A dark, glossy band runs round the white body of a delivery robot. This part is its length across the tail.

Datum: floor under the rear axle, aft +y, up +z, mm.

- Outer surface, continuing the white shell's: at z=780 the half width is 226 and the tail at y=207; at z=850 they are 216 and 202. The tail bows with a 900 mm radius and the rear corners have 85 to 86 mm.
- The band follows a line that rises 2° toward the tail and passes y=171 at z=794. It is 26 mm high, measured square to that line.
- Side bands end at y=170, with a 1 mm seam.
- White rear shell below, its edge level at z=794; moving lid above, with its edge 27 mm above the line.
- It is fixed from behind, across the middle 208 mm, and comes off with the rear shell.
- Sun, rain, washing, careless knocks.
- 100 a year.

The band should look dark in depth and stay dark when scratched, so its colour must be in the material and not on it. Smoked polycarbonate sheet gives that and takes a knock without cracking. It must be a grade with a UV-protected outer face, for plain polycarbonate yellows and turns brittle in the sun.

Vacuum forming suits a piece this shallow at 100 a year. The surface already leans inward, by about 4° at the tail and 8° at the sides, which is enough draft to lift it off the tool.

The wall is 3 mm. The piece ends at y=171, about halfway round each rear corner, so the flat of the tail shows no seam. In plan it is a shallow U, about 375 mm wide and 35 mm deep.

Its lower edge is trimmed 0.5 mm above the line and its upper edge at 26 mm. That leaves 1 mm under the lid, which must not rub as it shuts. The shell's edge is level, so the seam below the band opens from 0.5 mm at its ends to 1.7 mm at the middle of the tail. There are no holes or tabs: the inner face is left smooth for bonding.

CAD program (FreeCAD, mm):

```python
"""Rear band, drawn in the frame of the sloping line: z = 0 lies on the line, the origin is 788.1 above the floor datum, and +y rises 2 degrees toward the tail."""

import math
import FreeCAD as App
import Part
from FreeCAD import Vector

WALL, GAP, FAR = 3, 1, 700
END_R, SIDE_R, WAIST_Y = 900, 3500, -148
UPPER = ((350, 267, -566, 228, 122, 90), (460, 260, -555, 224, 122, 89), (570, 250, -539, 219, 123, 88),
         (680, 238, -519, 213, 124, 87), (780, 226, -497, 207, 125, 86), (850, 216, -479, 202, 126, 85))
BELT_Z, BELT_RISE, SEAM_Y = 775, 2, -375
BELT = App.Placement(Vector(0, 0, BELT_Z - SEAM_Y * math.tan(math.radians(BELT_RISE))),
                     App.Rotation(Vector(1, 0, 0), BELT_RISE))
BAND_H = 26
REAR_SEAM_Y = 171


def block(xs, ys, zs):
    return Part.makeBox(xs[1] - xs[0], ys[1] - ys[0], zs[1] - zs[0], Vector(xs[0], ys[0], zs[0]))


def tangents(a, ra, b, rb, r, side):
    """Where a corner of radius r touches the arcs about a and b from inside."""
    span = (b - a).Length
    way = (b - a) * (1 / span)
    run = ((ra - r) ** 2 - (rb - r) ** 2 + span ** 2) / (2 * span)
    centre = a + way * run + Vector(-way.y, way.x, 0) * (side * math.sqrt((ra - r) ** 2 - run ** 2))
    return a + (centre - a) * (ra / (ra - r)), b + (centre - b) * (rb / (rb - r))


def arcs(points, radii):
    edges = []
    for a, b, r in zip(points, points[1:], radii):
        chord = b - a
        half = chord.Length / 2
        bulge = r - math.sqrt(r ** 2 - half ** 2)
        middle = (a + b) * 0.5 + Vector(chord.y, -chord.x, 0) * (bulge / chord.Length)
        edges.append(Part.Arc(a, middle, b).toShape())
    return Part.Wire(edges)


def plan(w, nose, tail, front_r, rear_r, inset=0):
    """A level outline of the body: bowed nose, flanks and tail, and four round corners."""
    flank = Vector(w - SIDE_R, WAIST_Y, 0)
    a, b = tangents(Vector(0, nose + END_R, 0), END_R - inset, flank, SIDE_R - inset, front_r - inset, 1)
    d, c = tangents(Vector(0, tail - END_R, 0), END_R - inset, flank, SIDE_R - inset, rear_r - inset, -1)
    points = [a, b, c, d, *(Vector(-p.x, p.y, 0) for p in (d, c, b, a)), a]
    return arcs(points, [r - inset for r in (front_r, SIDE_R, rear_r, END_R, rear_r, SIDE_R, front_r, END_R)])


def leaning(rows, column):
    """Each row with the angle at which that column grows along the rows."""
    pairs = [(rows[max(k - 1, 0)], rows[min(k + 1, len(rows) - 1)]) for k in range(len(rows))]
    return [(row, math.atan2(b[column] - a[column], b[0] - a[0])) for row, (a, b) in zip(rows, pairs)]


def body(rows, inset=0):
    """The solid through level outlines, or the one that lies inset under its surface."""
    outlines = [plan(*row[1:], inset * math.cos(lean)).translated(Vector(0, 0, row[0] + inset * math.sin(lean)))
                for row, lean in leaning(rows, 1)]
    return Part.makeLoft(outlines, True, False, False, 8)


xs = (-FAR, FAR)
ys = (REAR_SEAM_Y, FAR)

to_belt = BELT.inverse().toMatrix()
band = body(UPPER).transformed(to_belt)
band = band.common(block(xs, ys, (GAP / 2, BAND_H)))
band = band.cut(body(UPPER, WALL).transformed(to_belt))

result = band
Part.show(result)
```
